Design the last gear of a robot's wheel drive, which turns the wheel's steel axle at 83 rpm with 0.15 N·m, and 0.55 N·m when the wheel stalls. Depths run outward from the outer face of the axle's bearing, whose inner ring is 6 by 8.2 mm. The axle is 6 mm thick and ends in a hexagon of 8 mm across flats from 8.2 to 10.5 mm. The driving pinion is acetal, with 12 teeth of module 0.7 shifted by +0.3, spans 6.2 to 10.7 mm and stands 19.0 mm away; the ratio is 3.5 to 1. On the pinion's axis a larger wheel of 14.8 mm tip radius turns from 3.2 to 6.2 mm. The cover is at 11.0 mm and the case wall at a radius of 15.7 mm. Greased; two per robot, 600,000 a year.

A ratio of 3.5 on 12 teeth gives 42, and at module 0.7 they fill the 19.0 mm distance with 0.1 mm to spare. The tip radius of 15.2 mm clears the case by 0.5 mm.

The awkward neighbour is the large wheel beside the pinion, whose tips come within 4.2 mm of this axis. The teeth therefore sit outboard, from 6.7 to 10.7 mm, and a slim hub, 7.7 mm across, reaches back to the bearing. It passes the tips with 0.3 mm and rests on the inner ring only.

The axle's hexagon drives the gear directly, in a pocket 0.05 mm wider, so torque needs no press fit.

PA6 suits the acetal pinion, since unlike plastics wear less. A stall gives 0.55/0.0147 = 37 N; over 4 mm, with a tooth factor of 0.35, that is 38 MPa. Moist PA6 bears this only briefly, so the motor's current must be limited. A ring 2 mm deep is cored out, leaving a 2 mm web that cools evenly in the mould.

The part in FreeCAD (millimetres):

```python
"""Final gear."""

import math
import FreeCAD as App
import Part
from FreeCAD import Vector

LEAN = 0.6
FINAL = (0.7, 42)
SHIFT = 0.3
BACKLASH = 0.1


def polar(r, angle, z=0):
    return Vector(r * math.cos(math.radians(angle)), r * math.sin(math.radians(angle)), z)


def hexagon(flats, z):
    return [polar(flats / math.sqrt(3), 60 * k, z) for k in range(6)]


def slab(points, height):
    return Part.Face(Part.makePolygon(points + points[:1])).extrude(Vector(0, 0, height))


def cone(d, z0, z1, lean=LEAN):
    """A round boss or bore, d across at z0."""
    height = abs(z1 - z0)
    return Part.makeCone(d / 2, d / 2 - height * math.tan(math.radians(lean)), height, Vector(0, 0, z0), Vector(0, 0, z1 - z0))


def shift_of(gear):
    return SHIFT if gear[1] < 17 else -SHIFT


def tip_r(gear):
    return gear[0] * (gear[1] / 2 + 1 + shift_of(gear))


def teeth(gear, z0, z1):
    """Involute spur teeth of 20 degrees, the first on +x."""
    m, count = gear
    pressure = math.radians(20)
    base, root, tip = m * count / 2 * math.cos(pressure), tip_r(gear) - 2.25 * m, tip_r(gear)

    def involute(a):
        return math.tan(a) - a

    def half(r):
        return math.degrees((math.pi / 2 + 2 * shift_of(gear) * math.tan(pressure) - BACKLASH / 2) / count
                            + involute(pressure) - involute(math.acos(min(1, base / r))))

    start, edges = max(base, root), []
    for k in range(count):
        a, b = 360 * k / count, 360 * (k + 1) / count
        flank = (start, (start + tip) / 2, tip)
        edges.append(Part.Arc(*[polar(r, a - half(r), z0) for r in flank]).toShape())
        edges.append(Part.LineSegment(polar(tip, a - half(tip), z0), polar(tip, a + half(tip), z0)).toShape())
        edges.append(Part.Arc(*[polar(r, a + half(r), z0) for r in flank[::-1]]).toShape())
        gap = [polar(start, a + half(start), z0), polar(root, (a + b) / 2, z0), polar(start, b - half(start), z0)]
        edges.append(Part.Arc(*gap).toShape() if start > root else Part.LineSegment(gap[0], gap[2]).toShape())
    return Part.Face(Part.Wire(edges)).extrude(Vector(0, 0, z1 - z0))


def make_final_gear():
    """Sits on the axle's hexagon head; its hub bears on the inner ring of the bearing"""
    gear = teeth(FINAL, 6.7, 10.7).fuse(cone(7.7, 6.7, 0))
    groove = Part.makeCone(11.4, 11.8, 2, Vector(0, 0, 8.7)).cut(Part.makeCone(7, 6.6, 2, Vector(0, 0, 8.7)))
    gear = gear.cut(groove)
    gear = gear.cut(slab(hexagon(AXLE_FLATS + 0.05, 8.2), 2.5))
    return gear.cut(Part.makeCylinder(6.05 / 2, 8.2))


AXLE_FLATS = 8

result = make_final_gear()
Part.show(result)
```
